This piece joins a drone's arm tube to its folding hinge; 4,000 a year. Datum: tube axis x meets hinge axis h at 0; h leans 18 degrees from square toward the tube.

- Tube: carbon, 16 x 14 mm, starting at x 16, bonded. A notch on top, 2 wide and 3.2 long, sets its angle.
- Fixed post: cone R9.3 at h 0, 20 degrees to its axis, 8 high, on an R11.5 collar. A rebate in the collar, root R9.1, floor h -5, allows the arm's travel plus 80 degrees, centred opposite the tube at mid-travel.
- A 5 mm bolt rises along h. Springs 12 mm across press down at h 9.5 with 300 N, at their rim.
- Above them a lever 12 mm wide, pinned at h 17.6, must stay in line with the tube.
- Four wires, up to 1.5 mm, pass from tube to post between h 0 and 5.
- Thrust: 11 N, 206 mm out. Rain.

Socket, conical seat, stop and wire way meet at odd angles, which suits a moulding. Glass-filled nylon carries the load: 11 N x 206 mm = 2.3 N m at the hinge.

The socket grips 17 mm of tube in a wall of about 1.3 mm. A key fits the notch, and four ribs centre the tube in its glue. An R4 blend leads the bending from socket to ring on the flanks only: the rooms for lever and collar cut it away above and below. Below, where thrust pulls, this alone would leave a sharp inside corner about 1 mm from the wire funnel, so the collar's room is rounded to R0.5 there. The room is 0.4 mm wider than the collar in radius, which lets the rounding end clear of the ring. This is the spot to load-test.

The seat's 20 degrees exceed the 18 of lean, so its core can draw square to the tube. The roof over the cone is only 1.2 mm thick, but the springs press at R6, close to the wall: 300 / (2π x 6 x 1.2) = 7 MPa in shear.

An 80 degree tooth hangs into the post's rebate and gives both stops. Two ears, 1.9 mm thick, guide the lever with 0.15 mm of play on each side. A funnel narrows from the tube's bore toward the post for the wires. The bolt's hole is drilled after moulding.

The part in CadQuery (millimetres):

```python
"""Knuckle. X runs along the tube. The cone is a little wider than the rake, so its core draws square to the tube."""

import math
import cadquery as cq


def tan(degrees):
    return math.tan(math.radians(degrees))


def polar(radius, degrees):
    return radius * math.cos(math.radians(degrees)), radius * math.sin(math.radians(degrees))


TUBE_D, TUBE_BORE, SOCKET_D, BOND = 16, 14, 19, 0.1
KEY_W, KEY_L, CENTRING_RIBS = 2, 3, (45, 135, 225, 315)  # clock and centre the tube in its sockets
RAKE = 18  # between the tube and the plane square to its hinge
COLLAR_R, COLLAR_H = 11.5, 10
CONE_R, CONE_H, CONE_ANGLE = 9.3, 8, 20
TOOTH_ARC = 80
TOOTH_R = 9.35
REBATE_DEPTH = 5
KNUCKLE_H, KNUCKLE_SOCKET, KNUCKLE_FILLET, EAR_T = 9.5, (16, 33), 4, 1.9
BOLT_D = 5
PIN_D = 2.5
WASHER_T = 1
SHIM_T = 0.3
SPRINGS = 4
SPRING_H = 0.62
CAM_REACH = 4.3
LEVER_W = 12
LEVER_PLAY = 0.15
WASHER_Z = KNUCKLE_H + SHIM_T + SPRINGS * SPRING_H
PIVOT_Z = WASHER_Z + WASHER_T + CAM_REACH


def turned(profile):
    """A body of revolution about Z from (radius, z) corners."""
    return cq.Workplane("XZ").polyline(profile).close().revolve(360, (0, 0, 0), (0, 1, 0))


def raked(body):
    """Tilts a body from the hinge's frame into the tube's."""
    return body.rotate((0, 0, 0), (0, 1, 0), RAKE)


def cone_radius(z):
    return CONE_R - z * tan(CONE_ANGLE)


KNUCKLE_GAP = 0.3
ROOM_FILLET = 0.5  # in the inside corner under the tube, where thrust pulls


def knuckle_seat():
    low, high = KNUCKLE_GAP, CONE_H + 0.3
    return raked(turned([(0, low), (cone_radius(low), low), (cone_radius(high), high), (0, high)]))


def collar_room():
    """Its upper rim is rounded, and wide enough for the rounding to end outside the ring."""
    r, floor = COLLAR_R + 0.4, -12
    room = turned([(0, floor), (r + (KNUCKLE_GAP - floor) * tan(CONE_ANGLE), floor), (r, KNUCKLE_GAP), (0, KNUCKLE_GAP)])
    return raked(room.faces(">Z").edges().fillet(ROOM_FILLET))


def tube_seat(start, end):
    """A socket's room along X. Its key clocks the tube, and ribs centre it in the glue."""
    r = TUBE_D / 2
    seat = (
        cq.Workplane("XY")
        .polyline([(start, 0), (start, r + BOND), (end, r + BOND + (end - start) * tan(0.55)), (end, 0)])
        .close()
        .revolve(360, (0, 0, 0), (1, 0, 0))
    )
    rib = (
        cq.Workplane("XZ")
        .polyline([(start, r + 0.02), (end - 3, r + 0.02), (end - 1, r + 0.5), (start, r + 0.5)])
        .close()
        .extrude(0.6, both=True)
    )
    for turn in CENTRING_RIBS:
        seat = seat.cut(rib.rotate((0, 0, 0), (1, 0, 0), turn))
    key = (
        cq.Workplane("XY", origin=(start + KEY_L / 2, 0, TUBE_BORE / 2))
        .rect(KEY_L, KEY_W - 0.1)
        .extrude(r + 1 - TUBE_BORE / 2)
    )
    return seat.cut(key)


def knuckle_socket():
    """The tube's seat, and the funnel that leads the wires to the post's window."""
    sections = [
        cq.Workplane("YZ", origin=(x, 0, lift)).ellipse(across, high).val()
        for x, lift, across, high in (
            (5, 0.9, 3.1, 2.4),
            (10.6, 0.9, 3.4, 2.5),
            (13, 1.2, 5.8, 4.5),
            (KNUCKLE_SOCKET[0], 0, TUBE_BORE / 2, TUBE_BORE / 2 - 0.1),
        )
    ]
    funnel = cq.Workplane(obj=cq.Solid.makeLoft(sections, True))
    return funnel.union(tube_seat(*KNUCKLE_SOCKET))


def lever_room(reach):
    """Between the knuckle's ears."""
    floor = raked(cq.Workplane("XY", origin=(0, 0, KNUCKLE_H)).rect(16, LEVER_W + 2 * LEVER_PLAY)).val()
    return cq.Workplane(obj=cq.Solid.extrudeLinear(cq.Face.makeFromWires(floor), cq.Vector(0, 0, reach)))


def stop_tooth():
    """Part of a ring, in a fan about -X from the hinge's axis."""
    plane = cq.Workplane("XY", origin=(0, 0, KNUCKLE_GAP))
    sector = (
        plane.polyline([(0, 0), *[polar(40, 180 + TOOTH_ARC * k / 4) for k in range(-2, 3)]])
        .close()
        .extrude(-REBATE_DEPTH)
    )
    return raked(plane.circle(COLLAR_R).circle(TOOTH_R).extrude(-REBATE_DEPTH).intersect(sector))


start, end = KNUCKLE_SOCKET
socket_r = SOCKET_D / 2
knuckle = (
    cq.Workplane("XZ")
    .polyline([(3, 0), (3, -5.6), (start, -socket_r), (end - 0.5, -socket_r), (end, 0.5 - socket_r), (end, 0)])
    .close()
    .revolve(360, (0, 0, 0), (1, 0, 0))
)
collar = turned([(0, -COLLAR_H), (COLLAR_R, -COLLAR_H), (COLLAR_R, 4), (9.5, KNUCKLE_H - 0.8), (8.7, KNUCKLE_H), (0, KNUCKLE_H)])
knuckle = knuckle.union(raked(collar))
# blends the socket into the ring; the rooms cut next leave it on the flanks only
knuckle = knuckle.edges("not(%CIRCLE or %LINE)").fillet(KNUCKLE_FILLET)
knuckle = knuckle.cut(collar_room()).cut(lever_room(10))

inner, top = LEVER_W / 2 + LEVER_PLAY, PIVOT_Z - PIN_D / 2 - 0.4
ear = [(-6, 5), (6.5, 5), (6.5, 11), (4.5, top), (-2.5, top), (-6, KNUCKLE_H)]
for side in (1, -1):  # they keep the lever along its arm
    knuckle = knuckle.union(
        raked(cq.Workplane("XZ", origin=(0, side * inner, 0)).polyline(ear).close().extrude(-side * EAR_T))
    )

knuckle = knuckle.union(stop_tooth())
knuckle = knuckle.cut(knuckle_seat()).cut(knuckle_socket())

bolt_hole = cq.Workplane("XY", origin=(0, 0, KNUCKLE_H)).circle((BOLT_D + 0.2) / 2).extrude(-2)
knuckle = knuckle.cut(raked(bolt_hole))

result = knuckle
```
